The base of a desktop robot arm has two flat layers; this is the top one, which carries the waist drum and the electronics box and passes a 7 N m tipping moment to the bench. From the waist axis, x forward, the drum takes four M4 screws on the diagonals at 49 mm radius; the box, at x −85 to −183 and y ±42, takes M3 screws at (−108, ±37.3) and (−167, ±37.3); the lower layer is held by M3 screws from below at (96, ±39), (±39, ±96), (−85, ±49), (−174, ±47) and (−193, ±26); M5 bench screws stand on the diagonals, 87 to 94 mm out; and servo screws with 5.6 mm heads must leave downward at (±13.5, −10.5) and (±13.5, 41.5). It works indoors within 350 × 250 mm, and 100 are needed a year.

Everything here is a hole pattern in a flat piece, so I cut it on a CNC router from 5 mm ABS sheet; a laser would melt the edges, and burning ABS gives off hydrogen cyanide. The outline is an octagon 204 mm across flats round the drum, with a tail 106 mm wide under the box, 300 mm long in all.

At worst one drum screw takes 7 / (2 × 0.049) = 71 N, which is little for an M4. The twelve joints to the lower layer get 4 mm holes for heat-set M3 inserts; an insert 5 mm long just fills the sheet. Drum and box screws pass through 4.5 and 3.4 mm holes. All three sizes are too narrow for the 5 mm cutter that mills the outline and the slots, so they are drilled in the same set-up.

The bench screws get radial slots, 13 × 5.5 mm, which cover the whole 87 to 94 mm. Four 7 mm holes let the servo's screws out without taking the drum off.

The model, in build123d:

```python
"""Upper plate."""

import math
from types import SimpleNamespace
from build123d import *

CLEAR = {2: 2.3, 2.5: 2.8, 3: 3.4, 4: 4.5, 5: 5.5}  # clearance holes
LARGE = SimpleNamespace(w=33.5, h=58.5, d=44, head=13.75, corner_x=(-10.5, 41.5), corner_y=13.5, side_x=(6.5, 38.5), hole_z=8, foot_y=10,
                        horn=26, proud=2.6, sunk=2, pcd=22, screw=2.5, boss=10, boss_h=2.3, bay_x=20, bay_deep=11, lid_holes=((10.5, 13.5), (24, -13.5)), head_holes=(),
                        stall=10.6, speed=180)
PLATE_AF, PLATE_T = 204, 5
TAIL_X, TAIL_Y, TAIL_CUT = -198, 53, 22
RIM_HOLES = [(x, s * y) for x, y in ((96, 39), (39, 96), (-39, 96), (-85, 49), (-174, 47), (-193, 26)) for s in (-1, 1)]
TABLE_SLOT_R, TABLE_SLOT_L = 90.5, 13  # for M5 table screws
RING_OUT_R = 49
DIAGONALS = (45, 135, 225, 315)
BOX_SCREWS = [(x, s * 37.3) for x in (-167, -108) for s in (-1, 1)]
CUT = Mode.SUBTRACT


def polar(r, angles):
    return [(r * math.cos(math.radians(a)), r * math.sin(math.radians(a))) for a in angles]


def mirror_v(half):
    """A whole outline from its upper half."""
    return [*half, *((u, -v) for u, v in reversed(half) if v)]


def ccw(points):
    area = sum(a[0] * b[1] - b[0] * a[1] for a, b in zip(points, [*points[1:], points[0]]))
    return list(points) if area > 0 else list(reversed(points))


def plate_outline():
    a, b = PLATE_AF / 2, PLATE_AF / 2 * math.tan(math.pi / 8)
    return ccw(mirror_v([(a, b), (b, a), (-b, a), (TAIL_Y - a - b, TAIL_Y), (TAIL_X + TAIL_CUT, TAIL_Y), (TAIL_X, TAIL_Y - TAIL_CUT)]))


def base_layer(drum_hole, box_hole, rim_hole):
    with BuildSketch(mode=Mode.PRIVATE) as layer:
        Polygon(*plate_outline(), align=None)
        with PolarLocations(TABLE_SLOT_R, 4, DIAGONALS[0]):
            SlotOverall(TABLE_SLOT_L, CLEAR[5], mode=CUT)
        for points, d in ((polar(RING_OUT_R, DIAGONALS), drum_hole), (BOX_SCREWS, box_hole), (RIM_HOLES, rim_hole), (WAIST_SCREWS, 7)):  # the last let the waist servo's screws out
            with Locations(*points):
                Circle(d / 2, mode=CUT)
    return layer.sketch


def servo_corners(s):
    return [(x, k * s.corner_y) for x in s.corner_x for k in (-1, 1)]


WAIST_SCREWS = [(y, x) for x, y in servo_corners(LARGE)]  # the waist servo's foot points to +y

with BuildPart() as plate:
    extrude(base_layer(CLEAR[4], CLEAR[3], 4), PLATE_T)

result = plate.part
```
